This plate closes the underside of a small quadcopter's hub and is the seat for its battery. Datum: hub centre, y to the rear.

Four arms, 6 mm wide, lie on its upper face at 45 degrees to the axes. M2 screws pass through it at 30 mm from the centre on each arm, with nuts below, and at (±10, ±10). M3 screws pass at (±11.8, 16.5). A battery 31 mm wide lies front to back against the lower face, between the nuts, so nothing else may stand proud there. Its 10 mm strap crosses above the plate at y = 0 and comes down both sides of the pack.

At full thrust 150 N·mm bends it between opposite arms. A hard landing makes that 1,150, plus 115 N down at a (±10, ±10) screw; report the margin, as price comes first. Dry halls, low price, 2,000 a year.

The battery needs a flat face and the price a cheap sheet, so this is 2 mm phenolic laminate, routed and then countersunk from the battery side.

The six inner screws sit flush in 90 degree countersinks, 4.48 mm across for M2 and 6.72 mm for M3. The M3 ones go 1.76 mm deep and leave a lip of only 0.24 mm.

Four three-cornered windows take out weight and leave a cross 6 mm wide under the arms. At full thrust 150 N·mm on 6 x 2² / 6 = 4 mm³ is 38 MPa, against 100 to 150 for the sheet; a hard landing makes it 288, a margin of only 0.35 to 0.5, so expect it to crack. The 115 N falls at a screw head, whose cone covers about 12 mm²: under 10 MPa.

The sides draw in to a waist of 28.4 mm, so the strap drops past the plate and grips the 31 mm pack. Tongues at front and rear lengthen the seat to 49 mm.

CAD program (build123d, mm):

```python
"""Clamp plate. Built with the battery seat upward."""

from math import cos, radians, sin, sqrt, tan
from build123d import *

PLATE_T = 2
ARM_ANGLES = (45, 135, 225, 315)
EAR_SCREW_R = 30
BOARD_PITCH = 20  # 20 x 20 M2 flight-controller pattern
STACK_SCREW_R = BOARD_PITCH / sqrt(2)
REAR_POST = (11.8, 16.5)
M2_CLEAR = 2.2
M3_CLEAR = 3.2
M2_FLUSH = (2, 0.4, 4.48, 1.3)
M3_FLUSH = (3, 0.5, 6.72, 2)
ARM_W = 6
CROTCH = ARM_W / sqrt(2)  # from the centre to where the edges of two arms meet
EAR_END_R = 3.9  # about the ear screw
EAR_CORNER_R = 1
EAR_SWEEP = 23  # the angle by which each half of an ear's end leans back from square to the arm
WAIST_R = 24
CROSS_WINDOW_BASE = 9.3
CROSS_WINDOW_R = 0.75
TONGUE_ROOT_Y, TONGUE_END_Y = 21.5, 24.5
TONGUE = [(TONGUE_ROOT_Y - CROTCH, TONGUE_ROOT_Y, 2), (12, TONGUE_ROOT_Y, 3), (8, TONGUE_END_Y, 2)]  # battery seat


def flipped(corners, x=1, y=1):
    """The mirror image of a run of corners, in reverse order; corners on the mirror line are left out."""
    return [(x * a, y * b, r) for a, b, r in reversed(corners) if (a if x < 0 else b) != 0]


def symmetric(half):
    return half + flipped(half, x=-1)


def contour(corners):
    with BuildSketch() as sketch:
        with BuildLine():
            FilletPolyline([c[:2] for c in corners], radius=[c[2] for c in corners], close=True)
        make_face()
    return sketch.sketch


def pair(place):
    return [(-place[0], place[1]), place]


def on_arms(radius):
    return [(radius * cos(radians(a)), radius * sin(radians(a))) for a in ARM_ANGLES]


def ear(angle):
    """The three corners of the ear over the arm at that angle, anticlockwise."""
    tip = EAR_SCREW_R + EAR_END_R / cos(radians(EAR_SWEEP))
    side = tip - ARM_W / 2 * tan(radians(EAR_SWEEP))
    corners = [(side, -ARM_W / 2, EAR_CORNER_R), (tip, 0, EAR_END_R), (side, ARM_W / 2, EAR_CORNER_R)]
    return [(*tuple(Vector(u, v).rotate(Axis.Z, angle))[:2], r) for u, v, r in corners]


def flank():
    """Two ears and the waist between them."""
    return ear(ARM_ANGLES[-1]) + [(CROTCH, 0, WAIST_R)] + ear(ARM_ANGLES[0])


def cross_windows():
    """Four three-cornered windows that leave a cross over the arm roots."""
    half = CROSS_WINDOW_BASE - CROTCH
    window = contour([(CROTCH, 0, CROSS_WINDOW_R), (CROSS_WINDOW_BASE, -half, CROSS_WINDOW_R), (CROSS_WINDOW_BASE, half, CROSS_WINDOW_R)])
    with BuildSketch() as sketch:
        with PolarLocations(0, 4):
            add(window)
    return sketch.sketch


with BuildPart() as plate:
    extrude(contour(symmetric(flipped(TONGUE, y=-1) + flank() + TONGUE)), PLATE_T, dir=(0, 0, 1))
    extrude(cross_windows(), PLATE_T, dir=(0, 0, 1), mode=Mode.SUBTRACT)
    with Locations(*on_arms(EAR_SCREW_R)):
        Hole(M2_CLEAR / 2)
    with Locations(Plane.XY.offset(PLATE_T)):
        with Locations(*on_arms(STACK_SCREW_R)):
            CounterSinkHole(M2_CLEAR / 2, M2_FLUSH[2] / 2, counter_sink_angle=90)
        with Locations(*pair(REAR_POST)):
            CounterSinkHole(M3_CLEAR / 2, M3_FLUSH[2] / 2, counter_sink_angle=90)

result = plate.part
```
